On a welding positioner's carriage, each of two screw jacks hangs between a pair of upright ears welded on the top plate. The outer ear of each pair reaches out behind the carriage's cross wall with nothing beneath it there, and this piece has to support it. Taking the wall's rear face as datum, the ear ends 187 mm back. The top plate is 12.7 mm thick, and the bottom plate's upper face lies 632 mm below its underside. One jack pulls its ear upward with 31.5 kN at 112 mm from the wall. The other pushes its ear backward with 31.5 kN, 165 mm above the top plate and 263 mm in front of the datum; as the table tilts, this push slopes upward by 4 to 30 degrees. Two per machine makes 80 a year.

An upright plate directly under the ear's middle carries its force into the wall without bending the top plate. It is welded along the wall, and to the top and bottom plates.

At the top it is 187 mm wide, to reach the ear's far end. It tapers to 40 mm at the bottom, because the force passes into the wall on the way down. The sloping push gives the larger moment. At 30 degrees its arm about the wall, at the top plate, is 165 × cos 30° + 263 × sin 30° = 274 mm, and the moment 31.5 × 0.274 = 8.6 kN m. Against the full 632 mm height at the wall that is only about 10 MPa.

The piece is laser-cut from 12.7 mm S355, the thickness of the top plate it is welded to. Its edges are broken by 0.4 mm, since hands reach in there.

The part in build123d (millimetres):

```python
"""Ear rib."""

import math
from functools import cache
from build123d import *

P13 = 12.7
EDGE_BREAK = 0.4  # on the cut edges that a hand meets
DECK_Z, ROOF_Z = 430, 1075  # upper faces of the carriage's bottom and top plates
WEB_Y = 1125
EAR_END = 1325


def sin(a):
    return math.sin(math.radians(a))


def tan(a):
    return math.tan(math.radians(a))


def outline(*corners):
    """A face through corners (x, y), or (x, y, radius) where they are rounded."""
    ends, edges = [], []
    for before, here, after in zip(corners[-1:] + corners[:-1], corners, corners[1:] + corners[:1]):
        p = Vector(*here[:2])
        if len(here) == 2:
            ends.append((p, p))
            continue
        a, b = (Vector(*before[:2]) - p).normalized(), (Vector(*after[:2]) - p).normalized()
        half = a.get_angle(b) / 2
        ends.append((p + a * here[2] / tan(half), p + b * here[2] / tan(half)))
        edges.append(Edge.make_three_point_arc(ends[-1][0], p + (a + b).normalized() * here[2] * (1 / sin(half) - 1), ends[-1][1]))
    edges += [Edge.make_line(a[1], b[0]) for a, b in zip(ends, ends[1:] + ends[:1]) if (a[1] - b[0]).length > 1e-6]
    return facing_up(edges)


def facing_up(edges):
    face = Face(Wire(edges))
    return face if face.normal_at().Z > 0 else -face


def break_edges(part, *ends):
    """Chamfers the edges of a piece's lowest face (0), its highest face (-1), or both."""
    faces = part.faces().filter_by(Plane.XY).sort_by(Axis.Z)
    chamfer([edge for end in ends for edge in faces[end].edges()], EDGE_BREAK)


def ear_rib_flat():
    web, top = WEB_Y + P13, ROOF_Z - P13
    return outline((web, DECK_Z), (web + 40, DECK_Z), (EAR_END, top - 40), (EAR_END, top), (web, top))


@cache
def make_ear_rib():
    """Carries a jack's outer ear down into the web, which is the carriage's cross wall.

    x runs back from the table's tilt axis and y up from the floor; the wall's rear face stands at x = 1137.7.
    """
    with BuildPart() as part:
        extrude(ear_rib_flat(), P13)
        break_edges(part, 0, -1)
    return part.part


result = make_ear_rib()
```
